Outer cover for a hip drive; right and left drives are mirror images and one cover must fit both. 2,000 a year. Datum: hip axis, and the housing's seam face as z = 0, x toward the tip.

- Housing outline: a 39 mm radius round the axis, straight sides to a corner at x = 74, then narrowing to ±18 at x = 107; these corners are rounded by 40 mm and 8 mm. A rim 2 mm high stands 1.8 mm inside it.
- M3 screws come through the housing at (24, ±32.5) and (88, 0), seats at z = 2.
- A rotor of 70 mm diameter spins from z = 7.5 up to z = 21.3; its hub and magnet reach z = 30.
- The cover carries a sensor board on the axis: seat at z = 33, M2 screws at (0, ±8.5). Its lead is 1.5 mm thick.
- Loose leads, 1 to 2.6 mm thick, lie from x = 42 outward, up to z = 22 there and 19 at x = 65. The motor's leads come out to them under the rotor, no higher than z = 6.2 as far as 39 mm from the axis, and then rise. They must never reach the rotor.

Keep below z = 45 and within the outline: a key block overlaps the side. It meets door frames, falls and rain. The hip axis lies level in use, with the tip up and 40° back from upright; the housing's bay, from x = 28 to the tip, has a 2 mm drain at its lowest corner, and all boards are coated.

One cover for both hands means that everything, inside and out, is symmetrical about the long axis. That also means a single mould. PC-ABS takes the knocks, with a 1.6 mm wall and 1° of draft.

The wall laps over the housing's 2 mm rim with about 0.2 mm between them. That sheds splashes but is no seal: on the drive's upper side, water that creeps into the gap need only run 2 mm along the rim to get in. The housing's drain and the coated boards must cope with what reaches the bay. What runs on into the round end, 36 mm below the drain, can only seep out through the same gap; a spray test must show that it never stands 2 mm deep there, where the rotor would dip into it. The roof is a shallow dome of 182 mm radius, which clears the sensor board. A flat then slopes at 29° toward the tip. With its raised relief the cover stands just over 39 mm high.

Three bosses for M3 inserts stand on the seats at z = 2. Two smaller ones hold the sensor board at z = 33, square over the magnet. Between the side bosses runs a thin curved wall of 36.6 mm radius, about 1.5 mm clear of the rotor, which holds the leads back. A slot in it guides the sensor's own lead out. Left open, this slot wouldn't keep the leads off the rotor: its end is 1.6 mm wide and can't grip the 1.5 mm lead, and beside the rotor it is 2.0 to 2.4 mm wide, enough for most of the leads. So once the sensor's lead lies in the end, the slot is filled with neutral-cure silicone over its whole length, which sets before the cover goes on. The silicone is flush on the rotor's side and laps 2 mm over the wall on the other, because the wall is only 0.8 mm thick at its foot and gives little edge to hold on to. With its foot at z = 8, the wall would end 0.5 mm above the rotor's lower edge, and a lead could creep in beneath it against the rotor. It therefore reaches down to z = 7, 0.5 mm below that edge, which still clears the motor's leads by 0.8 mm. The edge between roof and wall is rounded by 0.9 mm inside.

CAD program (CadQuery, mm):

```python
"""Pod cover. The housing's seam face lies at z = 19 here, so every z is 19 mm more than in the brief."""

import math
import cadquery as cq


def sin(degrees):
    return math.sin(math.radians(degrees))


def cos(degrees):
    return math.cos(math.radians(degrees))


def tan(degrees):
    return math.tan(math.radians(degrees))


def polar(radius, degrees):
    return radius * cos(degrees), radius * sin(degrees)


DRAFT = 1
RIB_ROOT_R = 0.5
DOME_RIM_R = 0.9
POD_R = 39  # round end, about the hip axis
POD_TIP = 107
POD_SHAPE = [(POD_TIP, 18, 8), (74, POD_R, 40), (-POD_R, POD_R, POD_R)]
POD_SEAM = 19
COVER_WALL, COVER_BLEND = 1.6, 3.5
COVER_SHOULDER, COVER_CROWN, COVER_DOME = 42, 58, 182  # the bevel starts, top of the dome, its radius
FACET_Z, FACET_SLOPE = 22.2, 29  # the flat that runs down toward the tip
RELIEF = [(70, 16, 2), (61, 24, 2), (41, 14, 6), (-3, 25, 2), (-13, 19, 1.5), (23, 8, 5)]  # raised cross on the dome
RELIEF_HIGH, BADGE_X, BADGE_R, BADGE_HIGH = 1, 80, 14, 1.5
LIP_Z = 21
SIDE_SCREWS, TIP_SCREW = [(24, 32.5), (24, -32.5)], (88, 0)  # hold the cover
GUARD_R, GUARD_FOOT, GUARD_SLOT = 36.6, 26, (1.6, 50.4)  # a wall in the cover keeps the leads off the rotor, and ends below it; its slot's width and end
ENCODER_SCREWS = [(0, 8.5), (0, -8.5)]
MOTOR_ENCODER_Z = 52


def both_flanks(half):
    """A closed list of corners (x, y[, radius]), symmetric about the x axis, from those at y >= 0."""
    return [*half, *((p[0], -p[1], *p[2:]) for p in reversed(half) if p[1])]


def inset(corners, by):
    """Corners (x, y[, radius]) of an anticlockwise outline, moved inward; radii follow."""
    out = []
    for before, here, after in zip([corners[-1], *corners], corners, [*corners[1:], corners[0]]):
        p = cq.Vector(*here[:2])
        a, b = (p - cq.Vector(*before[:2])).normalized(), (cq.Vector(*after[:2]) - p).normalized()
        p = p + cq.Vector(-a.y - b.y, a.x + b.x) * (by / (1 + a.dot(b)))
        out.append((p.x, p.y, *(max(r - math.copysign(1, a.cross(b).z) * by, 0.6) for r in here[2:])))
    return out


def outline(corners, z):
    """A closed wire at height z from corners (x, y[, radius])."""
    runs = []
    for before, here, after in zip([corners[-1], *corners], corners, [*corners[1:], corners[0]]):
        p = cq.Vector(*here[:2], z)
        a, b = (cq.Vector(*before[:2], z) - p).normalized(), (cq.Vector(*after[:2], z) - p).normalized()
        radius, half = here[2] if len(here) > 2 else 0, math.degrees(a.getAngle(b)) / 2
        if radius:
            reach = radius / tan(half)
            runs.append((p + a * reach, p + (a + b).normalized() * (radius / sin(half) - radius), p + b * reach))
        else:
            runs.append((p,))
    edges = []
    for run, following in zip(runs, [*runs[1:], runs[0]]):
        if len(run) > 1:
            edges.append(cq.Edge.makeThreePointArc(*run))
        if (run[-1] - following[0]).Length > 1e-6:
            edges.append(cq.Edge.makeLine(run[-1], following[0]))
    return cq.Wire.assembleEdges(edges)


def drafted(corners, z0, z1, angle=DRAFT):
    """A prism on an anticlockwise outline at z0 that leans inward on its way to z1."""
    return cq.Solid.makeLoft([outline(inset(corners, abs(z - z0) * tan(angle)), z) for z in (z0, z1)], True)


def rectangle(x0, y0, x1, y1):
    return [(x0, y0), (x1, y0), (x1, y1), (x0, y1)]


def post(at, diameter, z0, z1, angle=0):
    """A round post or hole from z0 to z1, growing by the draft angle."""
    height = abs(z1 - z0)
    base, direction = cq.Vector(*at, z0), cq.Vector(0, 0, math.copysign(1, z1 - z0))
    if angle:
        return cq.Solid.makeCone(diameter / 2, diameter / 2 + height * tan(angle), height, base, direction)
    return cq.Solid.makeCylinder(diameter / 2, height, base, direction)


POD_OUTLINE = both_flanks(POD_SHAPE)
FACET = cq.Plane(
    origin=(POD_TIP, 0, FACET_Z),
    xDir=(cos(FACET_SLOPE), 0, -sin(FACET_SLOPE)),
    normal=(sin(FACET_SLOPE), 0, cos(FACET_SLOPE)),
)


def dome(lower):
    return cq.Workplane("YZ", origin=(0, 0, COVER_CROWN - COVER_DOME)).sphere(COVER_DOME - lower)


def pod_body(wall=0):
    """The pod cover as a solid; with a wall, the room inside it."""
    lean = (COVER_SHOULDER - POD_SEAM) * tan(DRAFT)
    shoulder = COVER_SHOULDER - 0.4 * wall
    levels = [(POD_SEAM - wall, wall - wall * tan(DRAFT)), (shoulder, wall + lean), (COVER_SHOULDER + 20, 1.35 * wall + 18)]
    body = (
        cq.Workplane(obj=cq.Solid.makeLoft([outline(inset(POD_OUTLINE, by), z) for z, by in levels], True))
        .clean()
        .edges()
        .filter(lambda e: abs(e.Center().z - shoulder) < 0.01)
        .fillet(COVER_BLEND - wall)
        .intersect(dome(wall))
    )
    if not wall:
        relief = cq.Workplane(obj=drafted(both_flanks(RELIEF), COVER_SHOULDER, COVER_CROWN + 2, 2))
        body = body.union(relief.intersect(dome(-RELIEF_HIGH)).cut(dome(1)))
    body = body.cut(cq.Workplane(FACET).workplane(offset=-wall).rect(300, 300).extrude(100))
    if not wall:
        middle = (BADGE_X - POD_TIP) / cos(FACET_SLOPE)
        badge = drafted([(*polar(BADGE_R, 180 + k * 360 / 7), 2) for k in range(7)], -0.5, BADGE_HIGH, FACET_SLOPE + 6)
        body = body.union(cq.Workplane(obj=badge.moved(cq.Location(FACET) * cq.Location((middle, 0, 0)))))
    return body


def rotor_guard():
    """A wall between the side screws' bosses. The sensor board's lead lies in the end of its slot, which is then filled with silicone."""
    lean, (slot, end) = (COVER_CROWN - GUARD_FOOT) * tan(0.6 * DRAFT), GUARD_SLOT
    return (
        cq.Workplane("XZ")
        .polyline([
            (GUARD_R, GUARD_FOOT),
            (GUARD_R + 0.8, GUARD_FOOT),
            (GUARD_R + lean + 0.8, COVER_CROWN),
            (GUARD_R - lean, COVER_CROWN),
        ])
        .close()
        .revolve(360, (0, 0, 0), (0, 1, 0))
        .intersect(cq.Workplane("YZ").workplane(offset=SIDE_SCREWS[0][0] - 0.5).rect(200, 200).extrude(60))
        .cut(cq.Workplane(obj=drafted(rectangle(GUARD_R - 3, -slot / 2, GUARD_R + 3, slot / 2), end, GUARD_FOOT, -DRAFT)))
    )


def runs_on(edge, shape):
    """Whether the middle of an edge lies on a shape."""
    return cq.Vertex.makeVertex(*edge.positionAt(0.5).toTuple()).distance(shape) < 0.01


def pod_cover_hollow():
    hollow = pod_body(COVER_WALL)
    roof = [
        *hollow.faces("%SPHERE").edges().vals(),
        *hollow.faces(cq.selectors.ParallelDirSelector(FACET.zDir)).edges().vals(),
    ]
    rim = [edge for edge in roof if sum(edge.isSame(other) for other in roof) == 1]
    hollow = hollow.newObject(rim).fillet(DOME_RIM_R)  # all round dome and facet

    guard = rotor_guard()
    inside, wall = hollow.shells().val(), guard.val()
    hollow = (
        hollow.cut(guard)
        .edges()
        .filter(lambda e: runs_on(e, inside) and runs_on(e, wall))
        .fillet(RIB_ROOT_R)
    )

    for x, y in SIDE_SCREWS:  # bosses for inserts, tied to the wall
        rib = cq.Workplane(obj=drafted(rectangle(x - 1.6, y - 5.5, x + 1.6, y + 5.5), COVER_CROWN, LIP_Z + 0.5, DRAFT / 2))
        outer_half = cq.Workplane("XY").center(25, 1.5 * y).rect(50, abs(y)).extrude(70)
        hollow = hollow.cut(cq.Workplane(obj=post((x, y), 7, LIP_Z, COVER_CROWN, DRAFT / 2)).union(rib.intersect(outer_half)))
    hollow = hollow.cut(cq.Workplane(obj=post(TIP_SCREW, 7, LIP_Z, COVER_SHOULDER, DRAFT / 2)))
    for at in ENCODER_SCREWS:
        hollow = hollow.cut(cq.Workplane(obj=post(at, 6, MOTOR_ENCODER_Z, COVER_CROWN, DRAFT)))

    room = pod_body(COVER_WALL + 0.2)
    for at in (*SIDE_SCREWS, TIP_SCREW):
        hollow = hollow.union(cq.Workplane(obj=post(at, 4, LIP_Z - 1, LIP_Z + 5.5)))
        hollow = hollow.union(cq.Workplane(obj=post(at, 3.2, COVER_CROWN - 8, LIP_Z, DRAFT / 2)).intersect(room))
    for at in ENCODER_SCREWS:
        hollow = hollow.union(cq.Workplane(obj=post(at, 3, MOTOR_ENCODER_Z - 1, MOTOR_ENCODER_Z + 4)))
    return hollow


solid = pod_body()
hollow = pod_cover_hollow()

result = solid.cut(hollow)
```
